All supplies enter a ceiling robot through one plate on its lid. With the plate on the bench, a fitter should be able to wire it completely.

- Lid opening: 228 × 108 mm, centred on the datum. M4 threads in the lid at (±123, ±63) and (0, ±63). A gasket lies between.
- To carry above: a power connector M32 × 1.5 (body 33 mm), a signal connector M25 × 1.5 (body 26 mm) and an air union M10 × 1 (body 14 mm), all plugged by hand.
- To carry below: a circuit board 110 × 90 mm on four M3 standoffs, 100 × 80 mm apart, and an earth bar 72 × 9 mm on two M4 screws 62 mm apart.
- The plate itself needs an M4 earth point with bare metal contact.
- IP40; 150 a year.

The plate must leave the robot with everything on it, so all its fittings screw into the plate itself and have to pass the lid's opening.

I cut it by laser from 5 mm 5052 sheet, then drill and tap it. Five millimetres gives the M32 connector just over three turns of thread and the M3 standoffs ten. The earth point at (-98, -6) is masked when the plate is anodised.

The size is 264 × 144 mm, so it overlaps the opening by 18 mm all round, with six 4.5 mm screw holes in the middle of that strip.

The board takes the right half, centred at (52, 0). The connectors sit on the left at (-84, 24) and (-36, 24), with 18.5 mm between their bodies for fingers. The air union is at (-84, -28), and the earth bar lies below the signal connector, centred at (-42, -42).

CAD program (OpenSCAD, mm):

```openscad
// Connector plate.

$fn = 96;

CLEAR_4 = 4.5;

PANEL_EARTH_AT = [-98, -6];
SHEET_R = 8;
PANEL = [264, 144];
PANEL_T = 5;
PANEL_HOLES = [each corners(246, 126), [0, 63], [0, -63]];
POWER_AT = [-84, 24];
SIGNAL_AT = [-36, 24];
AIR_INLET_AT = [-84, -28];
POWER_THREAD = 32;
SIGNAL_THREAD = 25;
AIR_THREAD = 10;
EARTH_BAR_AT = [-42, -42];
EARTH_BAR_HOLES = ring(62, 2);
BOARD_AT = [52, 0];
BOARD_HOLES = corners(100, 80);

// Points evenly spaced on a circle of diameter d.
function ring(d, count, start = 0) =
    [for (i = [0 : count - 1])
        let (angle = start + 360 * i / count)
        d / 2 * [cos(angle), sin(angle)]];

function at(centre, points) = [for (p = points) centre + p];

function corners(width, depth) =
    [for (s = [[1, 1], [-1, 1], [-1, -1], [1, -1]])
        [s[0] * width / 2, s[1] * depth / 2]];

module plate(size) {
    offset(r = SHEET_R)
        square([size[0] - 2 * SHEET_R, size[1] - 2 * SHEET_R], center = true);
}

// Round holes of diameter d.
module holes(d, centres) {
    for (centre = centres)
        translate(centre)
            circle(d = d);
}

module panel() {
    linear_extrude(height = PANEL_T)
        difference() {
            plate(PANEL);
            holes(CLEAR_4, PANEL_HOLES);
            holes(POWER_THREAD, [POWER_AT]);
            holes(SIGNAL_THREAD, [SIGNAL_AT]);
            holes(AIR_THREAD, [AIR_INLET_AT]);
            holes(3, at(BOARD_AT, BOARD_HOLES));
            holes(4, [PANEL_EARTH_AT, each at(EARTH_BAR_AT, EARTH_BAR_HOLES)]);
        }
}

panel();
```
